- Side wall of a see-through upright, and the seat for three horizontal bars that soft muscles hang from.
- Datum: y = 0 at the rear face of the upright's front panel, z = 0 on top of its foot plate.
- Bars: 5 mm thick, centred at y = 21.4, 49.4 and 77.4. Each has a notch, 8 mm wide and 3 mm deep, that drops over this wall. The notch floors sit at z = 327, 327 and 298; above them the bars are 19, 27 and 27 mm tall.
- Each bar must come out without disturbing the others.
- Foot plate: 6 mm thick, reaching back to y = 94, with an open notch in its side edge, 30.5 mm long and 6.25 mm deep, centred at y = 44.
- The panel is 358 mm tall and is joined along its full height.
- Load: up to 10 N down from each bar, and a 20 N push fore or aft at the top.
- High voltage nearby. Ten a year.

The wall must insulate and stay clear, so it is cast acrylic, laser-cut and annealed before it is cemented. At 6 mm it leaves 1 mm each side in the bars' notches, which then stop the bars from sliding endways.

It is 94 mm deep, flush with the foot plate. The 20 N push is hardest on the tip of a 22.5 mm tine between slots: 20 × 31 / (6 × 22.5² / 6) = 1.2 MPa.

The slots are 5.5 mm wide, for sheet that varies by 0.3 mm. The two upper ones open upward, 31 mm deep. A third like them would be 60 mm deep and leave a tine only 14 mm wide behind it. So the rear bar leaves backward through a mouth 29.5 mm high, after rising over a 4 mm lip that keeps it in.

The tenon is 5 mm long and stops 1 mm short of the foot's underside.

The part in build123d (millimetres):

```python
"""Inner web. Its slots are open, so that each pack comes out alone: the upper two upward, the third over a lip to the rear.
It is drawn lying flat: x here is the brief's y less 46 mm, y here is the brief's z, and the thickness is centred on z = 0."""

from build123d import *

STAND_T = 6
BAR_T = 5
SHEET_TOL = 0.3  # cast acrylic strays by up to 1 mm, so each sheet is gauged and taken only within this
SLOT_PLAY = SHEET_TOL + 0.2  # of a sheet of acrylic in a cut slot
CORNER_R = 1
PEDESTAL_H = 300
UPRIGHT_D = 100
UPRIGHT_H = 358
UPRIGHT_FRONT = -52  # leaves a finger's room before the front binder clips
UPRIGHT_Y = UPRIGHT_FRONT + UPRIGHT_D / 2
UPRIGHT_Z = PEDESTAL_H + STAND_T
WEB_TENON = (30, 5)  # width, and length, which stops short of the deck
SLOT_LIP = 4  # keeps the rear crossbar in its slot
SLOT_R = 2
CAST_SHELL = 0.5
CAST_OIL = 0.3  # 1.3 mm between the electrodes
CAST_GEL = 0.3
CAST_COAT = 0.15
THINNING = 2.3  # of a whole sheet
POCKET_THINNING = 2.8  # of oil and gel; bond and rim lie in the border, thin 2.1 times, and come level with them
SHELL_T = CAST_SHELL / THINNING
OIL_T = CAST_OIL / POCKET_THINNING
GEL_T = CAST_GEL / POCKET_THINNING
COAT_T = CAST_COAT / THINNING
MUSCLE_T = OIL_T + 2 * (SHELL_T + GEL_T + COAT_T)
PACK_T = 2 * MUSCLE_T  # two muscles back to back
STRIP_H = 14
BAR_H = 30
FRONT_BAR_H = 22
WEB_NOTCH = (STAND_T + 2, 3)  # width and depth: each crossbar drops over both inner webs, and ties them together
PACK_PITCH = 28  # 25 mm of air from a live clip to the next pack, and a finger between the binder clips
TOP_ROW_Z = 637
TIER_DROP = 29
PACKS = [(-PACK_PITCH, TOP_ROW_Z), (0, TOP_ROW_Z), (PACK_PITCH, TOP_ROW_Z - TIER_DROP)]  # depth, and height of the upper row
BAR_Y = (PACK_T + BAR_T) / 2
CROSSBAR_H = (FRONT_BAR_H, BAR_H, BAR_H)
LOW = (Align.CENTER, Align.MIN)


def web_face():
    with BuildSketch() as sketch:
        with Locations((UPRIGHT_FRONT + STAND_T, 0)):
            Rectangle(UPRIGHT_D - STAND_T, UPRIGHT_H, align=Align.MIN)
        fillet(sketch.vertices().group_by(Axis.Y)[-1].sort_by(Axis.X)[-1], STAND_T / 2)
        with Locations((UPRIGHT_Y, 0)):
            RectangleRounded(WEB_TENON[0], 2 * WEB_TENON[1], CORNER_R)
    return sketch.sketch


*upper, rear = [(y + BAR_Y, z - STRIP_H / 2 + WEB_NOTCH[1] - UPRIGHT_Z) for y, z in PACKS]
slot, mouth = BAR_T + SLOT_PLAY, CROSSBAR_H[2] - WEB_NOTCH[1] + SLOT_R + SLOT_PLAY
with BuildPart() as part:
    with BuildSketch() as outline:
        add(web_face())
        with Locations(*upper):
            Rectangle(slot, UPRIGHT_H, align=LOW, mode=Mode.SUBTRACT)
        with Locations(rear):
            Rectangle(slot, SLOT_LIP + mouth / 2, align=LOW, mode=Mode.SUBTRACT)
            with Locations((-slot / 2, SLOT_LIP)):
                RectangleRounded(UPRIGHT_D, mouth, SLOT_R, align=Align.MIN, mode=Mode.SUBTRACT)
        tops, backs = outline.vertices().group_by(Axis.Y)[-1].sort_by(Axis.X), outline.vertices().group_by(Axis.X)[-1].sort_by(Axis.Y)
        fillet([*tops[1:-1], *backs[1:-1]], CORNER_R)
    extrude(amount=STAND_T / 2, both=True)

result = part.part
```
